The upper fitting of a prosthetic leg holds the leg's tube and carries the socket. Sizes run downward from the centre of the socket's steel dome.

- The dome has a radius of 25 and carries a four-sided boss, 16 across at its tip, 35 from the centre, with flanks that narrow toward the dome at 8°. The boss's corners are turned to a diameter of 18.5. The dome stands on a flat plate, 51 square, whose face lies 17 from the centre.
- The fitting must tilt 7° on it in any direction and lock.
- The tube is drawn light alloy, 30 outside and 24 inside, used as it comes. Its end should lie within 45 of the dome's centre.
- The tube must turn freely for toe-out when released, hold 25 N m of twist when locked, and come out for trimming.
- Thrust of up to 4,480 N must not depend on friction.
- Bending at the ultimate load: 443 N m at the dome, about 470 N m where the tube leaves the fitting.
- A 4 mm key for everything; wet use; no titanium; 300 a year.

Thrust goes into a stop: the tube's end stands on an inner rim 37.5 from the dome's centre, so the clamp only has to hold bending, twist and the light pull in swing. The bore takes in 35.5 mm of tube.

It is ground to 30.06 mm, close enough for a slit of 1.5 mm to shut on the tube. But common drawn tube can run 0.1 mm over its 30, and such a tube is 0.04 mm too thick to go in, since the deepest 10 mm of the bore have no slit. A bore wide enough for it would leave a tube that runs 0.1 mm under with more than 0.2 mm of play in those 10 mm, where no screw can take it up. So the bore stays close, and the tube's designer is asked to order tube drawn to an outside of 29.95 to 30.00 mm. That leaves a play of 0.06 to 0.11 mm, and the tube goes in as it comes, without turning or grinding. One M5 screw through a rear lug pulls about 9 kN at 9 N m. Each half of the ring then presses with 18 kN, and at a friction of 0.15 that holds some 80 N m, less what the sleeve takes to close. Head and tip lie flush in the 21 mm lug.

At the other end a spherical seat rests on the dome, with four M8 set screws sloping 8° to meet the flanks squarely, and lobes for the boss's corners. Tightened with 15 N m, each screw presses with some 9 kN. The ultimate bending of 443 N m, at a lever of 30 mm, asks for 15 kN more between two opposite screws: half comes off one and half goes onto the other. One screw then takes about 17 kN, so the piece is stainless 420, turned from bar, milled, slit and hardened to 44 HRC.

CAD program (FreeCAD, mm):

```python
"""Tube clamp, drawn upside down: z runs from the dome's centre down the leg, and the rear is at -x."""

import math
import FreeCAD as App
import Part
from FreeCAD import Vector

DOME_R = 25
NECK_Z = 23
BOSS_H = 12
BOSS_W = 16
FLANK_ANGLE = 8
TIP_Z = NECK_Z + BOSS_H
RIM_Z = 19.5
RIM_D = 33
BARREL_D = 38
MOUTH_D = 23.4
CAVITY_D, CONE_Z = 27, 32.5
LOBE_D, LOBE_AT, LOBE_Z = 10, 9, 35  # room for the boss's corners at full tilt in any direction
SET_SCREW = (8, 14)  # 5 mm of thread hold at full tilt; one length serves the whole range, and stands 2 proud when upright
SET_SCREW_Z = 29.5
SIDES = {"front": 0, "outer": 90, "rear": 180, "inner": 270}
TUBE_D = 30
LEAD_IN = 0.5
CLAMP_CROWN_Z = 31
SLEEVE_Z = 38
SLEEVE_D = 35
CLAMP_PLAY = 0.06  # on the bore, for tube ordered at 29.95 to 30.00 and used as it comes
STOP_Z = 37.5  # inner rim that the tube stands on
COLLAR_D = 40
COLLAR_Z = (58, 70)
SHOULDER_H = 3
CLAMP_END_Z = COLLAR_Z[1] + SHOULDER_H
CLAMP_END_D = 34
LUG_R = 27
LUG_ROUND = 4
LUG_W = 21
CLAMP_SEAT_Y = 5.5  # the screw's head and tip lie flush with the lug
LUG_FILLET = 4.5
CLAMP_SCREW = (5, 16)
CLAMP_SCREW_X = -19.5
CLAMP_SCREW_Z = sum(COLLAR_Z) / 2
CLAMP_HOLE, CLAMP_SPOT = 5.5, 9
SLIT_W, SLIT_SAW_R, SLIT_SAW_X, SLIT_SAW_Z = 1.5, 25, -37, 60
X, Y, Z = Vector(1, 0, 0), Vector(0, 1, 0), Vector(0, 0, 1)


def sin(degrees):
    return math.sin(math.radians(degrees))


def cos(degrees):
    return math.cos(math.radians(degrees))


def tan(degrees):
    return math.tan(math.radians(degrees))


def leg(hypotenuse, other):
    return math.sqrt(max(hypotenuse**2 - other**2, 0))


def turned(*outline, seam):
    """The solid of revolution about z through (radius, z) corners, with its seam at the given bearing; a pair of points is an arc through the first to the second."""
    edges, here = [], Vector(outline[0][0], 0, outline[0][1])
    for step in (*outline[1:], outline[0]):
        if isinstance(step[0], tuple):
            middle, end = [Vector(r, 0, z) for r, z in step]
            edges.append(Part.Arc(here, middle, end).toShape())
        else:
            end = Vector(step[0], 0, step[1])
            edges.append(Part.LineSegment(here, end).toShape())
        here = end
    solid = Part.Face(Part.Wire(edges)).revolve(Vector(), Z, 360)
    return solid.rotated(Vector(), Z, seam)


def on_dome(r=None, z=None):
    return (r, leg(DOME_R, r)) if z is None else (leg(DOME_R, z), z)


FLANK_AT_SCREW = BOSS_W / 2 - (TIP_Z - SET_SCREW_Z) * tan(FLANK_ANGLE)


def set_screw_hole(bearing):
    """The tapped hole of a set screw that bears square on a flank, from the screw's outer end inwards."""
    way = Vector(cos(bearing) * cos(FLANK_ANGLE), sin(bearing) * cos(FLANK_ANGLE), -sin(FLANK_ANGLE))
    tip = Vector(FLANK_AT_SCREW * cos(bearing), FLANK_AT_SCREW * sin(bearing), SET_SCREW_Z)
    return Part.makeCylinder(SET_SCREW[0] / 2, SET_SCREW[1] - 3, tip + way * SET_SCREW[1], way * -1)


def arc_between(flat, other):
    """For turned(): a point on the arc that runs along z at flat and passes through other."""
    dr, dz = other[0] - flat[0], other[1] - flat[1]
    radius = (dr * dr + dz * dz) / (2 * abs(dr))
    return flat[0] + math.copysign(radius - leg(radius, dz / 2), dr), flat[1] + dz / 2


def barrel(crown_z, neck_d, neck_z):
    """A receiver's outside: from the rim over its crown, and in an S down to the neck."""
    rim, crown, neck = (RIM_D / 2, RIM_Z), (BARREL_D / 2, crown_z), (neck_d / 2, neck_z)
    turn = (crown[0] + (neck[0] - crown[0]) * 2 / 3, crown_z + (neck_z - crown_z) * 2 / 3)
    return [rim, (arc_between(crown, rim), crown), (arc_between(crown, turn), turn), (arc_between(neck, turn), neck)]


RECEIVER_BORE = [(CAVITY_D / 2, CONE_Z), on_dome(r=MOUTH_D / 2), (on_dome(z=RIM_Z), on_dome(z=RIM_Z - 1))]
CLAMP_R = (TUBE_D + CLAMP_PLAY) / 2
COLLAR_TOP, COLLAR_END = (COLLAR_D / 2, COLLAR_Z[0]), (COLLAR_D / 2, COLLAR_Z[1])
SHOULDER, CLAMP_END = (SLEEVE_D / 2, COLLAR_Z[0] - SHOULDER_H), (CLAMP_END_D / 2, CLAMP_END_Z)
CLAMP_UPPER = [*barrel(CLAMP_CROWN_Z, SLEEVE_D, SLEEVE_Z), SHOULDER, (arc_between(COLLAR_TOP, SHOULDER), COLLAR_TOP)]
CLAMP_LOWER = [COLLAR_END, (arc_between(COLLAR_END, CLAMP_END), CLAMP_END)]
CLAMP_BORE = [(CLAMP_R + LEAD_IN, CLAMP_END_Z), (CLAMP_R, CLAMP_END_Z - LEAD_IN), (CLAMP_R, STOP_Z)]
CLAMP_SCREW_SEAT = Vector(CLAMP_SCREW_X, CLAMP_SEAT_Y, CLAMP_SCREW_Z)


def receiver_openings():
    """The lobes and tapped holes of a receiver, to be subtracted."""
    lobe = Part.makeCylinder(LOBE_D / 2, LOBE_Z - RIM_Z, Vector(-LOBE_AT, 0, RIM_Z))
    lobes = [lobe.rotated(Vector(), Z, bearing + 45) for bearing in SIDES.values()]
    return lobes + [set_screw_hole(bearing) for bearing in SIDES.values()]


def collar_outline():
    """The collar's circle with the lug to the rear, and fillets between them."""
    y = LUG_W / 2 + LUG_FILLET
    centre = Vector(-leg(COLLAR_D / 2 + LUG_FILLET, y), y, 0)
    on_lug = Vector(centre.x, LUG_W / 2, 0)
    on_collar = centre * (COLLAR_D / 2 / centre.Length)
    way = (on_lug + on_collar) * 0.5 - centre
    middle = centre + way * (LUG_FILLET / way.Length)
    on_lug_2, on_collar_2, middle_2 = [Vector(p.x, -p.y, 0) for p in (on_lug, on_collar, middle)]
    end, end_2 = Vector(-1.5 * LUG_R, LUG_W / 2, 0), Vector(-1.5 * LUG_R, -LUG_W / 2, 0)
    edges = [
        Part.Arc(on_collar, Vector(COLLAR_D / 2, 0, 0), on_collar_2).toShape(),
        Part.Arc(on_collar_2, middle_2, on_lug_2).toShape(),
        Part.LineSegment(on_lug_2, end_2).toShape(),
        Part.LineSegment(end_2, end).toShape(),
        Part.LineSegment(end, on_lug).toShape(),
        Part.Arc(on_lug, middle, on_collar).toShape(),
    ]
    return Part.Face(Part.Wire(edges))


# collar and lug
collar = Part.makeCylinder(LUG_R, COLLAR_Z[1] - COLLAR_Z[0], Vector(0, 0, COLLAR_Z[0]))
collar = collar.makeFillet(LUG_ROUND, [e for e in collar.Edges if isinstance(e.Curve, Part.Circle)])
collar = collar.common(collar_outline().extrude(Z * CLAMP_END_Z))
collar = collar.cut(Part.makeCylinder(TUBE_D / 2 + 1, CLAMP_END_Z, Vector(0, 0, RIM_Z)))

# body, with its seam where the slit goes
body = turned(*CLAMP_UPPER, *CLAMP_LOWER, *CLAMP_BORE, (0, STOP_Z), (0, RIM_Z), seam=180)
clamp = body.fuse(collar).removeSplitter()

# receiver, with its seam in a lobe
cavity = turned((0, RIM_Z - 1), (0, SLEEVE_Z), (CAVITY_D / 2, SLEEVE_Z), *RECEIVER_BORE, seam=45)
clamp = clamp.cut(cavity)
clamp = clamp.cut(receiver_openings())

# slit
saw_rear = Vector(SLIT_SAW_X - SLIT_SAW_R, -SLIT_W / 2, SLIT_SAW_Z)
saw_low = Vector(SLIT_SAW_X, -SLIT_W / 2, SLIT_SAW_Z - SLIT_SAW_R)
saw_front = Vector(SLIT_SAW_X + SLIT_SAW_R, -SLIT_W / 2, SLIT_SAW_Z)
saw_up = Z * (2 * SLIT_SAW_R)
slit = Part.Wire([
    Part.Arc(saw_rear, saw_low, saw_front).toShape(),
    Part.LineSegment(saw_front, saw_front + saw_up).toShape(),
    Part.LineSegment(saw_front + saw_up, saw_rear + saw_up).toShape(),
    Part.LineSegment(saw_rear + saw_up, saw_rear).toShape(),
])
clamp = clamp.cut(Part.Face(slit).extrude(Y * SLIT_W))

# clamp screw
clamp = clamp.cut(Part.makeCylinder(CLAMP_SPOT / 2, COLLAR_D / 2, CLAMP_SCREW_SEAT, Y))
clamp = clamp.cut(Part.makeCylinder(CLAMP_HOLE / 2, CLAMP_SEAT_Y, CLAMP_SCREW_SEAT, Y * -1))
clamp = clamp.cut(Part.makeCylinder(CLAMP_SCREW[0] / 2, COLLAR_D, CLAMP_SCREW_SEAT, Y * -1))

result = clamp.removeSplitter()
Part.show(result)
```
